A steering servo hangs its output through a hole in a shelf, and a steel crank is driven below it. The two don't meet; design what joins them. The datum is the servo's output face, looking down.

- Output: 36 mm across, with a 12 mm pilot standing 3 mm out, and four M5 threads on a 28 mm circle.
- Crank: 10 mm thick, its upper face is 6 mm below, with a 12 mm hole through it and four holes on the same circle; the screws come from below, with countersunk heads.
- Shelf: a fixed 42 mm bore from 3 mm above the datum to 5 mm below. Round the output, the servo's fixed centring ring fills it down to 0.5 mm above the datum.

The torque peaks at 60 N·m, both ways. With the crank off, the servo has to lift 6.5 mm and slide out sideways over the shelf, so nothing longer may stay on it. Splash and dust reach the bore. 600 a year.

The servo's own pilot is short enough to clear the shelf at 6.5 mm of lift, but anything left on it would not be. So the joint is a loose disc that comes away with the crank, held by the same four screws.

It is turned from 6061-T6, with both pilots on one axis to keep the crank true. The body is 6 mm thick and fills the gap. On top, a 12 mm bore 3.5 mm deep takes the servo's pilot; below, a matching pilot 3 mm long enters the crank.

The outside is 41 mm. That leaves 0.5 mm all round in the shelf's bore, and as much under the servo's ring, enough to turn freely and a narrow way in for dirt. At 60 N·m each screw's share is 60 / 0.014 / 4 = 1.07 kN. Friction between the faces must carry it, or the screws bend to and fro in their loose holes and fail. At a coefficient of 0.15 that takes 1.07 / 0.15 = 7.1 kN of clamp from each. Class 10.9 screws tightened to 8 N·m would give about 8 / (0.2 × 0.005) = 8 kN, but countersunk heads bear only about 80% of that, 6.4 kN. That holds 54 N·m on clean, dry faces, so the joint as drawn misses the peak. The crank's countersinks must become counterbores, 10 mm across and 5 mm deep, for M5 × 20 cap screws of class 12.9. At 10 N·m these give about 10 / (0.2 × 0.005) = 10 kN each, which holds 84 N·m. Clamp set by torque can fall a quarter short, which leaves only 63 N·m, so the changed joint also needs a torque test both ways before release. The screw holes are 5.5 mm.

The model, in build123d:

```python
"""Crank hub. It comes off with the crank; the servo then lifts clear of the shelf and slides out sideways.

z points up from the ground; the datum, the servo's output face, lies at z = 162 (OUTPUT_Z).
"""

import math
from build123d import *

LEVER_Z = 146
SHELF_Z = 165
OUTPUT_PCD = 28
CRANK_T = 10
OUTPUT_PILOT = 12
PILOT_H = 3
HUB_D = 41
LEAD_IN = 0.5
X, Y, Z = Vector(1, 0, 0), Vector(0, 1, 0), Vector(0, 0, 1)
HANG = (Align.CENTER, Align.CENTER, Align.MAX)
FRONT = Plane.XZ  # sketches in (x, z); its normal is -y


def polar(r, degrees):
    return r * math.cos(math.radians(degrees)), r * math.sin(math.radians(degrees))


def ring(r, count, start=0):
    return [polar(r, start + 360 * k / count) for k in range(count)]


def at(x, y, z, way=Z):
    """A place whose own z axis points along way."""
    return Plane((x, y, z), x_dir=Y if way.X else X, z_dir=way).location


def outline(points, plane=Plane.XY, r=0):
    """A closed outline; a third number, or r, rounds a corner, and a negative one chamfers it."""
    with BuildSketch() as sketch:
        with BuildLine():
            Polyline(*[p[:2] for p in points], close=True)
        make_face()
        for p in points:
            if radius := p[2] if len(p) > 2 else r:
                (fillet if radius > 0 else chamfer)(sketch.vertices().sort_by_distance(p[:2])[0], abs(radius))
    face = sketch.face()
    return plane * (face if face.normal_at().Z > 0 else -face)


def turned(points):
    """Half of the section of a round piece, as (radius, z)."""
    return outline(points, FRONT)


def holes(places, d, depth):
    """Cuts a hole into the open part from each place, against the place's z axis."""
    with Locations(*places):
        Cylinder(d / 2, depth, align=HANG, mode=Mode.SUBTRACT)


def bores(places, d, depth):
    """Holes that fit something, each with its lead-in."""
    holes(places, d, depth)
    with Locations(*places):
        Cone(d / 2, d / 2 + LEAD_IN, LEAD_IN, align=HANG, mode=Mode.SUBTRACT)


CRANK_Z, OUTPUT_Z = LEVER_Z + CRANK_T, SHELF_Z - PILOT_H
OUTPUT_HOLES = ring(OUTPUT_PCD / 2, 4, 45)
CRANK_HUB = [(0, CRANK_Z - PILOT_H), (OUTPUT_PILOT / 2 - 0.02, CRANK_Z - PILOT_H, -LEAD_IN), (OUTPUT_PILOT / 2 - 0.02, CRANK_Z), (HUB_D / 2, CRANK_Z), (HUB_D / 2, OUTPUT_Z, -LEAD_IN), (0, OUTPUT_Z)]

with BuildPart() as hub:
    revolve(turned(CRANK_HUB), Axis.Z)
    bores([at(0, 0, OUTPUT_Z)], OUTPUT_PILOT, PILOT_H + 0.5)
    holes([at(*p, OUTPUT_Z) for p in OUTPUT_HOLES], 5.5, OUTPUT_Z - CRANK_Z)

result = hub.part
```
